Background: the fine feed of a probe positioner is a closed circuit of distilled water, moving a diaphragm of 154 mm² effective area. Over the years some water is lost through the rubber. This part closes the circuit's filling opening and lets the user make up the loss and centre the diaphragm, without opening anything.

Requirements, with depths from the open end of the cylinder:
- Cylinder bore: thread M10 x 0.5 at the opening, smooth 8.6 mm bore from 9.2 mm to its floor at 15 mm.
- Seal: O-ring 7 x 1 mm, in the smooth bore at all times.
- Make-up volume about 200 mm³. Centring must be possible to a few hundredths of a millimetre at the diaphragm.
- Flush with the cylinder or below it when new, turned with a screwdriver.
- Pressure 1.5 bar, in a stainless steel cylinder.
- 600 a year.

A plain plug could close the opening but not make up a loss, so this screw is a piston. The smooth bore has an area of 58 mm², and 200 mm³ needs 3.5 mm of stroke. The screw is therefore 11.5 mm long: it starts flush and ends on the floor at 15 mm.

One turn moves 0.5 x 58 = 29 mm³, or 0.19 mm at the diaphragm. A tenth of a turn is 0.02 mm, fine enough for centring.

The thread is 4 mm long. Ahead of it the piston is 8.5 mm in diameter. Its groove, 7 mm in diameter, lies from 9.3 to 10.6 mm, just inside the smooth bore when the screw is flush. There the 1 mm ring has 0.8 mm of room, a squeeze of a fifth.

Brass turns easily and does not seize in a stainless thread. Nickel plating protects it. The slot is 1.2 mm wide and deep.

CAD program (FreeCAD, mm):

```python
"""Fill screw."""

import FreeCAD as App
import Part
from FreeCAD import Vector

FILL_D = 10
FILL_THREAD = 4
FILL_L = 11.5
FILL_SLOT = 1.2
RESERVE_D = 8.6
FILL_GROOVE = (7, 9.3, 10.6)


def turned(*steps):
    """Revolves (diameter, z) points about the z axis."""
    points = [Vector(0, 0, steps[0][1])]
    points += [Vector(d / 2, 0, z) for d, z in steps]
    points += [Vector(0, 0, steps[-1][1]), points[0]]
    section = Part.Face(Part.makePolygon(points))
    return section.revolve(Vector(0, 0, 0), Vector(0, 0, 1), 360)


def neck(outer, d, start, end):
    return (outer, start), (d, start), (d, end), (outer, end)


def driver_slot(z, width, depth):
    return Part.makeBox(12, width, depth, Vector(-6, -width / 2, z - depth))


piston = RESERVE_D - 0.1
screw = turned((FILL_D - 0.7, 0), (FILL_D, 0.35), (FILL_D, FILL_THREAD - 0.35), (FILL_D - 0.7, FILL_THREAD), (piston, FILL_THREAD),
               *neck(piston, *FILL_GROOVE), (piston, FILL_L))
screw = screw.cut(driver_slot(FILL_SLOT, FILL_SLOT, FILL_SLOT))

result = screw
Part.show(result)
```
